Design the link between the shoulder and elbow joints of a small robot arm, 3,000 a year, for indoor use at IP54. Taking the shoulder joint's seat as datum, that joint offers a collar of 80 mm bore and 9.7 mm depth with ten radial M4 screws at 4.15 mm, the first at 18°, reaching 7.2 mm inside the bore; the elbow joint's seat faces it at 150.05 mm, with a collar of 66 mm bore and 7.2 mm depth and eight radial M3 screws 3.2 mm from that seat, the first at 22.5°, reaching 5.7 mm. Seal rings round the collars need a flat face 10 mm from the shoulder's seat, out to 90 mm diameter, and one 7.5 mm from the elbow's, out to 75 mm, while the link carries up to 76 N m of bending when a brake catches and passes a wire harness with its plugs.

Both ends are fixed by round collars, so the link is a body of revolution, turned from thick aluminium 6061-T6 tube and anodised.

- Each end has a spigot with 0.04 mm of play in its collar. Behind it a rim of Ø90 or Ø75 gives the seal ring its face.
- Between the rims the tube drops to Ø66 with a Ø54 bore. Its section modulus is 15.6 cm³, so 76 N m gives only 4.9 MPa.
- The same bore leaves a 6 mm wall in the elbow spigot for the M3 threads. At the shoulder the bore opens to Ø66, which leaves 7 mm for the M4 threads and takes out idle metal.
- Rounded flares lead from rim to tube.
- The radial threads run right through the wall, so the screws are set with sealant.
- The wide bore lets finished plugs pass.

The model, in CadQuery:

```python
"""Upper tube."""

import cadquery as cq

UPPER_ARM = 243.55
PLAY = 0.04
LEAD = 0.3  # lead-in chamfer
RING_WALL = 2
SUNK_HEAD = {2: 3.8, 3: 5.6, 4: 7.5}


class Joint:
    """A joint's sizes, and the heights that follow from them."""

    def __init__(self, d, port, band, collar_wall, face_screw, face_n):
        self.r, self.port, self.band = d / 2, port, band
        self.face_screw, self.face_n = face_screw, face_n
        self.spigot_r = self.r - RING_WALL - collar_wall
        self.face_screw_z = SUNK_HEAD[face_screw[0]] / 2 + 0.4


LARGE = Joint(d=90, port=51, band=10, collar_wall=3, face_screw=(4, 10), face_n=10)
MEDIUM = Joint(d=75, port=42.5, band=7.5, collar_wall=2.5, face_screw=(3, 8), face_n=8)
UPPER_TUBE_D = 66
UPPER_TUBE_BORE = 54
UPPER_TUBE_LONG = UPPER_ARM - LARGE.port - MEDIUM.port


def spigot_threads(j, z):
    """Tapped holes round a spigot."""
    hole = cq.Solid.makeCylinder(
        j.face_screw[0] / 2, j.face_screw[1] + 2.5, cq.Vector(0, 0, 0), cq.Vector(-1, 0, 0)
    )
    return (
        cq.Workplane("XY", origin=(0, 0, z))
        .polarArray(j.spigot_r + 0.1, 180 / j.face_n, 360, j.face_n)
        .eachpoint(lambda loc: hole.moved(loc), True)
    )


def tube_end(j, d, flare):
    """A tube's outside from its spigot over the flared rim down to the tube."""
    spigot_r = j.spigot_r - PLAY / 2
    return [
        (spigot_r - 0.4, 0),
        (spigot_r, 0.4),
        (spigot_r, j.band),
        (j.r - LEAD, j.band),
        (j.r, j.band + LEAD),
        (j.r, j.band + 4.5),
        (d / 2, j.band + 4.5 + flare),
    ]


def circle_at(z):
    """Selects the edge that runs round the tube's axis at that height."""
    return cq.selectors.BoxSelector((-1, -1, z - 0.1), (1, 1, z + 0.1))


near = tube_end(LARGE, UPPER_TUBE_D, 11)
far = [(r, UPPER_TUBE_LONG - z) for r, z in tube_end(MEDIUM, UPPER_TUBE_D, 5)[::-1]]
bore = [
    (UPPER_TUBE_BORE / 2 + 0.5, UPPER_TUBE_LONG),
    (UPPER_TUBE_BORE / 2, UPPER_TUBE_LONG - 0.5),
    (UPPER_TUBE_BORE / 2, 21),
    (LARGE.spigot_r - 7, 14),
    (LARGE.spigot_r - 7, 0.5),
    (LARGE.spigot_r - 6.5, 0),
]

tube = (
    cq.Workplane("XZ")
    .polyline(near + far + bore)
    .close()
    .revolve(360, (0, 0, 0), (0, 1, 0))
)

# Round the flares where they leave the rims and where they meet the tube
for rim, foot in ((near[-2], near[-1]), (far[1], far[0])):
    tube = tube.edges(circle_at(rim[1])).fillet(3)
    tube = tube.edges(circle_at(foot[1])).fillet(6)

tube = tube.cut(spigot_threads(LARGE, LARGE.face_screw_z))
tube = tube.cut(spigot_threads(MEDIUM, UPPER_TUBE_LONG - MEDIUM.face_screw_z))

result = tube
```
